A quadcopter's forward camera hangs between two upright side pieces; this is the one on the -x side. Datum: centre line x = 0, y toward the tail, z from the floor, mm.

- The inner face is at x = -11.7.
- Camera pivot: y = -128.8, z = 22. A soft insert there has a key 7.3 square and 2.5 long, turned 20° nose up, which must be gripped. Its M2 screw must be reachable from outside.
- Lower plate: top at z = 17; M3 screw from below at (-14.35, -111), reaching in 5.
- Upper plate: underside at z = 37; M3 screw from above at (-18.1, -123.7), reaching in 5.5.
- A cross bar, 4.5 across, ends on the inner face at y = -146.5, z = 9.2, with an M3 screw from outside.
- As it tilts, the lens reaches y = -145.1. In a knock from ahead this piece must touch before the lens, with 8 N on it.

Short M3 threads and a slim shape ask for a strong metal, so the piece is milled from 7075 plate and anodised.

It is 5.3 mm thick, which leaves 1.15 mm on each side of the foot's thread. The upper screw lies beyond that thickness, so only the top has a lug, 9.5 mm thick, with 1.6 mm outside the thread. Both threads are 6.5 mm deep in holes of 8 mm, so the screws clamp before they bottom.

The toe reaches y = -150.3, which is 5.2 mm ahead of the lens, so it takes the knock. The cross bar ties it to the far side.

The insert's key sits in a 7 mm square hole with rounded corners, 0.3 mm tighter than the key. The hole goes right through, so a driver reaches the tilt screw. A three-cornered window behind it saves mass, and an upright groove 1.7 mm deep crosses the outer face near the front.

The part in CadQuery (millimetres):

```python
"""Mirrored cheek."""

import cadquery as cq

BOTTOM_Z, BOTTOM_T = 5, 3
ARM_T = 6
MIDDLE_T = 3
BAY_H = 20
ARM_Z = BOTTOM_Z + BOTTOM_T
MIDDLE_Z = ARM_Z + ARM_T  # underside of the lower plate
BAY_Z = MIDDLE_Z + MIDDLE_T
TOP_Z = BAY_Z + BAY_H
M3 = 3
M3_CORE = 2.5
M3_CLEAR = 3.2
CAMERA_W = 19
PIVOT = (-128.8, 22)
TILT_MAX = 40
INSERT_T = 2.2
KEY_W = 7
KEY_R = 1.7
CHEEK_X = CAMERA_W / 2 + INSERT_T
CHEEK_T, LUG_T = 5.3, 9.5
CHEEK = [(-107, BAY_Z, 0.5), (-116.7, BAY_Z, 1.7), (-118.7, 13.5, 2), (-136, 10.3, 8), (-143.5, 5, 3), (-150.3, 5, 3), (-150.3, 12.5, 2), (-142.5, 15.5, 3), (-140, 27, 8), (-135.5, 35.5, 2), (-128.5, TOP_Z, 4), (-118, TOP_Z, 2), (-107, 28.5, 2)]
CHEEK_LUG = [(-127.5, 27.3, 2), (-119.8, 27.3, 2), (-119.8, TOP_Z, 0), (-127.5, TOP_Z, 0)]
CHEEK_WINDOW = [(-115.3, 20.5, 1.7), (-115.3, 31, 1.7), (-122.5, 20.5, 1.7)]
CHEEK_WAIST_Y, CHEEK_WAIST_W, CHEEK_WAIST_DEEP = -139.3, 3.6, 1.7
CAGE_TOP, CAGE_FOOT = (18.1, -123.7), (CHEEK_X + CHEEK_T / 2, -111)
CAGE_TAP, CAGE_DRILL = 6.5, 8
NOSE_BAR = (-146.5, 9.2)


def outline(corners):
    """A sketch through corners (x, y, radius)."""
    if sum(a[0] * b[1] - b[0] * a[1] for a, b in zip(corners, corners[1:] + corners[:1])) < 0:
        corners = corners[::-1]
    shape = cq.Sketch().polygon([c[:2] for c in corners + corners[:1]])
    for x, y, radius in corners:
        if radius:
            corner = cq.selectors.NearestToPointSelector((x, y, 0))
            shape = shape.reset().vertices(corner).fillet(radius)
    return shape.reset()


def make_cheek():
    inside = cq.Workplane("YZ", origin=(CHEEK_X, 0, 0))
    key = (
        cq.Sketch()
        .push([PIVOT])
        .rect(KEY_W, KEY_W, angle=-TILT_MAX / 2)
        .reset()
        .vertices()
        .fillet(KEY_R)
        .reset()
    )
    face, half = CHEEK_X + CHEEK_T, CHEEK_WAIST_W / 2
    waist = (
        cq.Workplane("XY", origin=(face, CHEEK_WAIST_Y, 0))
        .polyline([
            (-CHEEK_WAIST_DEEP, half),
            (-CHEEK_WAIST_DEEP, -half),
            (0, -half - CHEEK_WAIST_DEEP),
            (0, half + CHEEK_WAIST_DEEP),
        ])
        .close()
        .extrude(TOP_Z)
    )
    cheek = (
        inside.placeSketch(outline(CHEEK)).extrude(CHEEK_T)
        .union(inside.placeSketch(outline(CHEEK_LUG)).extrude(LUG_T))
        .cut(inside.placeSketch(key).extrude(LUG_T))
        .cut(inside.pushPoints([NOSE_BAR]).circle(M3_CLEAR / 2).extrude(LUG_T))
        .cut(inside.placeSketch(outline(CHEEK_WINDOW)).extrude(LUG_T))
        .cut(waist)
    )
    for place, way in (((*CAGE_TOP, TOP_Z), -1), ((*CAGE_FOOT, BAY_Z), 1)):
        start = cq.Workplane("XY", origin=place)
        cheek = cheek.cut(start.circle(M3 / 2).extrude(way * CAGE_TAP))
        cheek = cheek.cut(start.circle(M3_CORE / 2).extrude(way * CAGE_DRILL))
    return cheek


result = make_cheek().mirror("YZ")
```
